A lamp on a driverless truck's sensor head throws a light spot on the floor ahead, to warn people. This part carries the lamp in front of the head.

Datum: front edge of the head's roof, at its underside; x forward, z up.
- The roof is 2 mm sheet with two 4.5 mm holes at x = -10, y = ±18. M4 screws go in from above, and the inside can't be reached.
- The lamp weighs 0.23 kg and stands 79 mm high on its foot, which takes one M6 screw from below at x = 83.
- A navigation laser on the roof looks all round. Nothing in front may rise above z = 30.
- A camera hangs below the roof. Its upper front corner is at x = 37, z = -44; its lens is at x = 29, z = -56 and sees up to 10° below level.
- The lamp's lead needs a 10 mm grommet hole into the head.
- 300 a year.

The lamp has to sit low enough for the laser and high enough for the camera. With its foot at z = -52 its top reaches 27, under the 30 allowed. The shelf's underside is then at -55, above the camera's highest line of sight.

So the part is a step: a strip 60 mm wide, laser-cut from 3 mm S355 and folded twice. The upper flange lies under the roof, the slope passes about 12 mm in front of the camera, and the lower shelf carries the lamp.

Since the inside is closed, two self-clinching M4 nuts are pressed into the upper flange, in 5.4 mm holes. The lower shelf has one 6.6 mm hole for the lamp's screw.

The lead's 10 mm hole is in the slope, so the cable goes straight back into the head behind the lamp. The weight is small, and the full width of 60 mm keeps the lamp from shaking.

CAD program (FreeCAD, mm):

```python
"""Spot arm.

ARM_PATH, ARM_SCREW and SPOT_FOOT are places on the truck, where the brief's datum lies at x = 210, z = 1814.
The finished part has its origin at the rear edge of the upper flange, on its top face: 20 mm behind the datum, at the same height.
"""

import math
import FreeCAD as App
import Part
from FreeCAD import Vector

SIDES = (-1, 1)  # right, left
CLEAR = {3: 3.4, 4: 4.5, 5: 5.5, 6: 6.6, 8: 9, 10: 11, 12: 13.5}  # ISO 273 clearance holes
CLINCH = {4: 5.4, 6: 8.7}  # holes for self-clinching nuts
HEAD_T = 3
ARM_W = 60
ARM_PATH = [(190, 1814), (238, 1814), (270, 1762), (308, 1762)]
ARM_SCREW = (200, 18)
SPOT_FOOT = 293
HEAD_WAY_D = 10


def edges_at(shape, corners):
    """The edges across the arm that run through the given corners of its section."""
    return [e for e in shape.Edges
            if any((e.CenterOfMass - Vector(p.x, 0, p.z)).Length < 1e-4 for p in corners)]


ARM_SCREWS = [(ARM_SCREW[0], s * ARM_SCREW[1]) for s in SIDES]

# Section of the folded sheet, which lies below the path
a, b, c, d = [Vector(x - ARM_PATH[0][0], -ARM_W / 2, z - ARM_PATH[0][1]) for x, z in ARM_PATH]
SPOT_SLOPE = (c - b).normalize()
bend = math.atan2(b.z - c.z, c.x - b.x)
down = Vector(0, 0, -HEAD_T)
step = Vector(-HEAD_T * math.tan(bend / 2), 0, -HEAD_T)
b_low, c_low = b + step, c + step

section = Part.Face(Part.makePolygon([a, b, c, d, d + down, c_low, b_low, a + down, a]))
arm = section.extrude(Vector(0, ARM_W, 0))
arm = arm.makeFillet(HEAD_T, edges_at(arm, [c, b_low]))
arm = arm.makeFillet(2 * HEAD_T, edges_at(arm, [b, c_low]))

holes = [Part.makeCylinder(CLINCH[4] / 2, HEAD_T, Vector(x - ARM_PATH[0][0], y, -HEAD_T)) for x, y in ARM_SCREWS]
holes.append(Part.makeCylinder(CLEAR[6] / 2, HEAD_T, Vector(SPOT_FOOT - ARM_PATH[0][0], 0, d.z - HEAD_T)))

# for the lamp's lead
way = Vector(-SPOT_SLOPE.z, 0, SPOT_SLOPE.x)
centre = Vector(b.x, 0, b.z) + SPOT_SLOPE * 18.5
holes.append(Part.makeCylinder(HEAD_WAY_D / 2, 20, centre - way * 10, way))

result = arm.cut(holes)
Part.show(result)
```
